Four of these hang under the corners of a toy car's 2 mm deck and carry its axles, so 16,000 are needed a year. Measured from the middle of the top face, with y toward the wheel, a 2 mm steel axle runs along y, 7 mm down, at up to 1,000 rpm; the wheel's 4.2 mm boss ends at y = 12.1 and should have 0.6 mm of play before it meets the block, while two M3 bolts pass at y = -6 and y = 3, with heads 5.5 mm across flats and 2 mm high below, and pupils can reach only the nuts on top. Other parts begin at y = -11.8 and 9 mm to either side in x, the floor is 18.5 mm down, and a hand on the car loads the axle's bearing with 34 N in a dry classroom.

At 16,000 a year a moulding pays, and ABS is stiff enough to serve as its own bearing here.

The block is a channel, 15 x 22 x 11.5 mm with 1.5 mm walls, open below and toward the car's middle, so one core forms the inside and the bolts drop in. Two ribs 5.65 mm apart keep the bolt heads from turning, so one spanner on top is enough. Bolt holes are 3.1 mm, which limits how far the axle can sit out of square.

The bearing is a 2.15 mm bore in the outer wall. A 4.4 mm boss brings it out to y = 11.5, where the wheel's boss can rub. Between lead-ins it is 1.9 mm long: 34/(2 x 1.9) = 9 MPa, low for ABS. A side slide forms the bore and a 0.5 mm sunk panel. The inner lead-in runs out downward, so the core can form it.

The model, in build123d:

```python
"""Axle block. Origin in the top face, +y toward the wheel."""

import math
from build123d import *

BASE = (Align.CENTER, Align.CENTER, Align.MIN)
draft = 1  # moulded walls
shut_off = 3  # open ends of mouldings, where the cavity shuts on the core
lead_in = 0.3
root_r = 0.5  # inside corners of mouldings
block_l, block_w, block_wall = 15, 22, 1.5
block_h = 11.5
block_y = 18.5  # from the middle of the car
axle_drop = 7  # under the deck
recess_rim, recess_depth = 1.2, 0.5
bearing_bore, bearing_d, bearing_out = 2.15, 4.4, 0.5  # plain bearing and its thrust boss
block_screw_ys = (12.5, 21.5)
block_hole = 3.1
trap_af, trap_rib, trap_h, trap_l = 5.65, 1.2, 1.8, 15  # two ribs keep the bolts' heads from turning, over the axle


def lean(height, angle):
    return height * math.tan(math.radians(angle))


def block_recess():
    """The sunk panel in the block's outer face, on that face."""
    with BuildSketch(Plane.XZ.offset(-block_w / 2)) as panel:
        with Locations((0, -block_h / 2)):
            RectangleRounded(block_l - 2 * recess_rim, block_h - 2 * recess_rim, 1)
    return panel.sketch


def block_room():
    """The channel under the block's top, open below and toward the middle of the car."""
    with BuildPart() as room:
        with BuildSketch(Plane.XY.offset(-block_wall)):
            with Locations((0, -block_w / 2 - block_wall - recess_depth)):
                RectangleRounded(block_l - 2 * block_wall, 2 * block_w, 0.8)
        extrude(amount=-(block_h - block_wall), taper=-draft / 2)
        fillet(room.edges().group_by(Axis.Z)[-1], root_r)
        with BuildSketch(Plane.XY.offset(-block_wall)):  # ribs beside the bolts' heads
            with Locations((0, sum(block_screw_ys) / 2 - block_y)), GridLocations(trap_af + trap_rib, 0, 2, 1):
                SlotOverall(trap_l, trap_rib, rotation=90)
        extrude(amount=-trap_h, taper=draft, mode=Mode.SUBTRACT)
        wall, mouth = block_w / 2 - block_wall - recess_depth, bearing_bore / 2 + lead_in
        with BuildSketch(Plane.XZ.offset(-wall)):  # the bearing's inner lead-in runs out downward, so that the core forms it
            with Locations((0, mouth - axle_drop)):
                SlotOverall(block_h, 2 * mouth, rotation=90, align=(Align.MAX, Align.CENTER))
        extrude(amount=-lead_in, taper=45)
    return room.part


def block_body():
    with BuildPart() as body:
        with BuildSketch():
            Rectangle(block_l, block_w)
        with BuildSketch(Plane.XY.offset(-block_h)):
            side, end = lean(block_h, draft / 2), lean(block_h, shut_off)
            with Locations((0, (side - end) / 2)):
                Rectangle(block_l + 2 * side, block_w + side + end)
        loft(ruled=True)
        uprights = body.edges().filter_by(lambda edge: abs(edge.center().Z + block_h / 2) < 1)
        fillet(uprights.sort_by(Axis.Y)[-2:], 0.8)
    return body.part


body, room, recess = block_body(), block_room(), block_recess()
with BuildPart() as block:
    add(body)
    add(room, mode=Mode.SUBTRACT)
    extrude(recess, amount=recess_depth, both=True, mode=Mode.SUBTRACT)
    with Locations(Plane(origin=(0, block_w / 2 - recess_depth, -axle_drop), z_dir=(0, 1, 0))):
        Cylinder(bearing_d / 2, recess_depth + bearing_out, align=BASE)
    floor = block_w / 2 - recess_depth
    fillet(block.edges().filter_by(lambda edge: abs(edge.center().Y - floor) < 0.01 and edge.bounding_box().size.Y < 0.01), 0.8 * root_r)
    with Locations(Plane(origin=(0, block_w / 2 + bearing_out, -axle_drop), z_dir=(0, 1, 0))):
        CounterSinkHole(bearing_bore / 2, bearing_bore / 2 + lead_in, depth=5, counter_sink_angle=90)
    with Locations(*[(0, y - block_y) for y in block_screw_ys]):
        Hole(block_hole / 2, depth=2 * block_wall)

result = block.part
```
